- Divides a 32 mm hydraulic cylinder bore and drives its rod; 300 a year.
- Datum: the rod's shoulder, 18 mm across. Behind it the rod has a 12 mm seat with an O-ring, and an M12 thread that starts 20 mm from the shoulder for a locknut.
- Seal: 32 × 24.5 × 3.2 mm. Guides: two split rings, 32 × 29 × 4 mm.
- Carries a brittle ring magnet, 31 × 22 × 4 mm, at the rod end, for an end switch.
- At full extension it stops on a bronze flange, bore 18 and outside 30 mm, with up to 210 bar behind it (16.9 kN) while a load pulls at 8 kN: 24.9 kN in all.
- Oil on both sides, up to 210 bar.

The stop sets the material. The magnet leaves a nose only 22 mm across to meet the bronze flange. After chamfers about 79 mm² touch, so 24.9 kN makes 315 MPa: under two thirds of what 7075-T6 yields at, but more than 6061-T6 bears.

The nose stands 0.5 mm proud of the magnet, which therefore never takes the blow.

The piston is 21 mm long, so the nut clamps it before running out of thread. The seal groove lies between the two guide grooves, which keep the 31.6 mm body off the bore. Under the seal 6 mm of wall remain.

Lands, grooves and the 12.02 mm bore are turned in one chucking, so the seal runs true to the rod.

The part in CadQuery (millimetres):

```python
"""Piston."""

import cadquery as cq

BORE = 32
PISTON_L = 21
PISTON_BORE = 12
GUIDE_GROOVES, SEAL_GROOVE = [(29, 5.5, 9.5), (29, 15.5, 19.5)], (24.5, 10.9, 14.1)
MAGNET_RING, MAGNET_BACK = (31, 22, 4), 0.5  # for the end switch; it stands back from the nose, which meets the bush

nose_l = MAGNET_BACK + MAGNET_RING[2]

nose = (
    cq.Workplane("XY")
    .circle((MAGNET_RING[1] - 0.06) / 2)
    .extrude(nose_l)
    .faces("<Z")
    .edges()
    .chamfer(0.3)
)

piston = (
    cq.Workplane("XY")
    .workplane(offset=nose_l)
    .circle((BORE - 0.4) / 2)
    .extrude(PISTON_L - nose_l)
    .edges("%CIRCLE")
    .chamfer(0.3)
    .union(nose)
)

# bore, chamfered at both ends
piston = (
    piston.faces(">Z")
    .workplane(origin=(0, 0, PISTON_L))
    .hole(PISTON_BORE + 0.02)
    .edges("%CIRCLE")
    .edges(cq.selectors.RadiusNthSelector(0))
    .chamfer(0.5)
)

for d, start, stop in [*GUIDE_GROOVES, SEAL_GROOVE]:
    groove = (
        cq.Workplane("XY")
        .workplane(offset=start)
        .circle(BORE / 2)
        .circle(d / 2)
        .extrude(stop - start)
    )
    piston = piston.cut(groove)

result = piston
```
